A sapphire rod, 2 mm in diameter, pumps solvent at 103 MPa. It needs an end piece that plugs into the drive, takes 325 N of thrust and lets the rod tilt slightly to find its seals.

The drive has a hardened socket of 4.1 mm bore that ends in a 118° cone, made for a 4 mm sphere. Take the sphere's centre as datum. The socket's mouth is 7.7 mm ahead. Three 2.5 mm latch balls close in 1.65 mm ahead, with their centres 2.8 mm from the axis, and bear on the front of the sphere. With the drive fully forward, the end piece enters a 6 mm bore that begins 8.7 mm ahead and narrows from 17.7 mm. The rod's rear end should rest 11.7 mm ahead. The user must be able to see that the sphere is home. Each pump takes one: 1,500 a year.

Sphere and latch balls meet at points, so I use 420 stainless: turned in a collet, hardened, and the sphere ground.

Ahead of the 4 mm sphere the neck is 2.6 mm, which leaves 0.25 mm under the latch balls. It is the weakest section: 325 N on 5.3 mm² is 61 MPa, easy for hardened steel. A 3.9 mm shank follows, with 0.1 mm of play all round in the socket, so the sphere can tilt but the rod can't hang far off line.

At 8.2 mm the shank steps up to 5 mm. Seated, that shoulder stands 0.5 mm off the socket's mouth; a wider gap shows that the sphere is not home. The 5 mm part ends at 17.7 mm and fits the 6 mm bore. The sapphire is bonded into a 2.05 mm hole, 6 mm deep. Its flat floor takes the thrust, so the adhesive only has to hold the rod when it is pulled back.

The model, in build123d:

```python
"""Plunger holder."""

import math
from build123d import *

EDGE = 0.3  # broken edge
SPHERE_D = 4
NECK_D = 2.6
SHANK_D = 3.9
HOLDER_D = 5
NECK_END, SHANK_END, HOLDER_L, HOLDER_DEEP = 3.2, 8.2, 17.7, 6  # latched, the shank's shoulder stands 0.5 off the socket's mouth
PLUNGER_D = 2


def chamfered(outside, inside):
    """Outer and inner outline as (x, diameter), with their chamfers cut."""
    ring = [*outside, *reversed(inside)]
    flat = [Vector(corner[0], corner[1] / 2) for corner in ring]
    cut = []
    for k, corner in enumerate(ring):
        here, neighbours = flat[k], (flat[k - 1], flat[(k + 1) % len(ring)])
        points = [here + (other - here).normalized() * corner[2] for other in neighbours] if len(corner) == 3 else [here]
        cut.append([(p.X, 2 * p.Y) for p in points])
    return sum(cut[: len(outside)], []), sum(cut[len(outside) :], [])[::-1]


def half_section(outside, inside=None):
    """The sketch that a round piece is revolved from."""
    outer, inner = chamfered(outside, inside or [(outside[0][0], 0), (outside[-1][0], 0)])
    with BuildSketch() as sketch:
        Polygon(*[(x, d / 2) for x, d in inner + outer[::-1]], align=None)
    return sketch.sketch


def station(x, way=1):
    """The plane across the axis at x, facing forward or back; points on it are (y, z) if it faces forward."""
    return Plane((x, 0, 0), (0, 1, 0), (way, 0, 0))


NECK_FROM = math.sqrt(SPHERE_D**2 - NECK_D**2) / 2
HOLDER_BORE = PLUNGER_D + 0.05
HOLDER_OUTSIDE = [(NECK_FROM, NECK_D), (NECK_END, NECK_D), (NECK_END + 0.5, SHANK_D), (SHANK_END, SHANK_D), (SHANK_END, HOLDER_D), (HOLDER_L, HOLDER_D, EDGE)]

with BuildPart() as holder:
    Sphere(SPHERE_D / 2, rotation=(0, 90, 0))
    revolve(half_section(HOLDER_OUTSIDE), Axis.X)
    with Locations(station(HOLDER_L)):
        Hole(HOLDER_BORE / 2, HOLDER_DEEP)

result = holder.part
```
